Design the body that holds a servo motor's wound stator and joins its two end shields. Distances run from the front end face.

- Stator: a steel stack 105.18 mm in diameter and 150 mm long, from 23 to 173 mm. It enters from the front and must stay tight and give up its heat at 80 K above room temperature. Peak torque is 26 Nm.
- Shields: joint faces 194 mm apart, outlines 115 mm square with 15 mm corners. Each has a 105.92 mm register, 7 mm long, with a 1.5 mm O-ring.
- Four M5 tie rods run the full length on a 92 mm square.
- A 5 x 14 mm pin enters the stack through one side, 38.5 mm back and 20.5 mm above the axis. A rating plate covers it, with two M2 screws 63 mm apart along the body, centred 38.5 mm back and 23.5 mm above the axis.

It works in splashing water. We need 5,000 a year.

The section is the same from end to end, so I extrude it in 6063-T6, saw it and bore it from both ends. The outline follows the shields, and 12 mm channels in the corners pass the tie rods.

Tightness when hot decides the bore. At 105.0 mm it has 0.18 mm of interference on the stack. 80 K of rise takes away about 0.1 mm and leaves 0.08. Heated to 140 °C the bore grows 105 × 23.4e-6 × 120 = 0.29 mm, so the stack drops in freely. Behind the stack the bore narrows to 104 mm, and that shoulder stops it at 173 mm. The wall at the flats is 5 mm along the stack and 4.5 mm at the mouths.

Both mouths are bored to 106 mm for the registers, with a long chamfer that leads the O-ring in. The pin's hole is reamed to 4.97 mm so that the pin presses in. It sits where the wall is about 9 mm thick. The two blind M2 threads have about 10 mm.

The part in build123d (millimetres):

```python
"""Housing, stood on its front end face: +Z runs to the rear, +Y is up. Stations (_X) count from the motor's flange face, 46 mm ahead of that end."""

from build123d import *

BODY, BODY_R = 115, 15
LEAD = 0.5  # lead-in chamfers
PITCH = {2: 0.4, 2.5: 0.45, 3: 0.5, 4: 0.7, 5: 0.8, 6: 1, 10: 1, 16: 1.5, 25: 1.5}
RATING_TAP = (6.5, 4.5)
FRONT_L = 46
TUBE_X, TUBE_L = FRONT_L, 194
TUBE_RAW_BORE = 103.5
REGISTER_D = 106
REGISTER_L = 7
TIE_PITCH = 92
TIE_VOID_D = 12
RATING_X = 84.5
RATING_Z = 23.5
RATING_PITCH = 63
STACK_X = 69
STACK_L = 150
PIN_L = 14
PIN_Y = 43.2
PIN_Z = 20.5
PIN_HOLE = 4.97
STATOR_D = 105
REAR_X = TUBE_X + TUBE_L
FOOT = (Align.CENTER, Align.CENTER, Align.MIN)


def outline(points, plane=Plane.XY, radius=0):
    with BuildSketch(plane) as sketch:
        with BuildLine():
            Polyline(*points, close=True)
        make_face()
        if radius:
            fillet(sketch.vertices(), radius)
    return sketch.sketch


def turned(*points):
    """Half section (radius, z), to revolve about Z."""
    return outline(points, Plane.XZ)


def tapped(d, drilled, thread):
    """A blind tapped hole that goes down from z = 0, with the tap drill's point."""
    core = (d - PITCH[d]) / 2
    with BuildPart() as hole:
        revolve(turned((0, 0), (d / 2, 0), (d / 2, -thread), (core, -thread), (core, -drilled), (0, -drilled - 0.6 * core)), Axis.Z)
    return hole.part


def tube_section():
    with BuildSketch() as sketch:
        RectangleRounded(BODY, BODY, BODY_R)
        Circle(TUBE_RAW_BORE / 2, mode=Mode.SUBTRACT)
        with GridLocations(TIE_PITCH, TIE_PITCH, 2, 2):
            Circle(TIE_VOID_D / 2, mode=Mode.SUBTRACT)  # tie rod channels
    return sketch.sketch


TUBE_MOUTH = [(REGISTER_D / 2 + LEAD, 0), (REGISTER_D / 2, 1.4), (REGISTER_D / 2, REGISTER_L + 1)]
TUBE_FRONT = [*TUBE_MOUTH, (STATOR_D / 2, REGISTER_L + 3)]
STACK_STOP = REAR_X - STACK_X - STACK_L  # the stack stops on a shoulder, this far from the tube's rear end
TUBE_REAR = [*TUBE_MOUTH, (STATOR_D / 2 - 0.5, REGISTER_L + 3), (STATOR_D / 2 - 0.5, STACK_STOP - 1.5), (STATOR_D / 2, STACK_STOP)]

with BuildPart() as tube:
    extrude(tube_section(), amount=TUBE_L)
    revolve(turned((0, 0), *TUBE_FRONT, *[(r, TUBE_L - z) for r, z in TUBE_REAR[::-1]], (0, TUBE_L)), Axis.Z, mode=Mode.SUBTRACT)
    with Locations(Location((-BODY / 2, RATING_Z, RATING_X - TUBE_X), (0, -90, 0))), GridLocations(RATING_PITCH, 1, 2, 1):
        add(tapped(2, *RATING_TAP), mode=Mode.SUBTRACT)
    with Locations(Location((-PIN_Y, PIN_Z, RATING_X - TUBE_X), (0, -90, 0))):
        Cylinder(PIN_HOLE / 2, PIN_L + 1, align=FOOT, mode=Mode.SUBTRACT)

result = tube.part
```
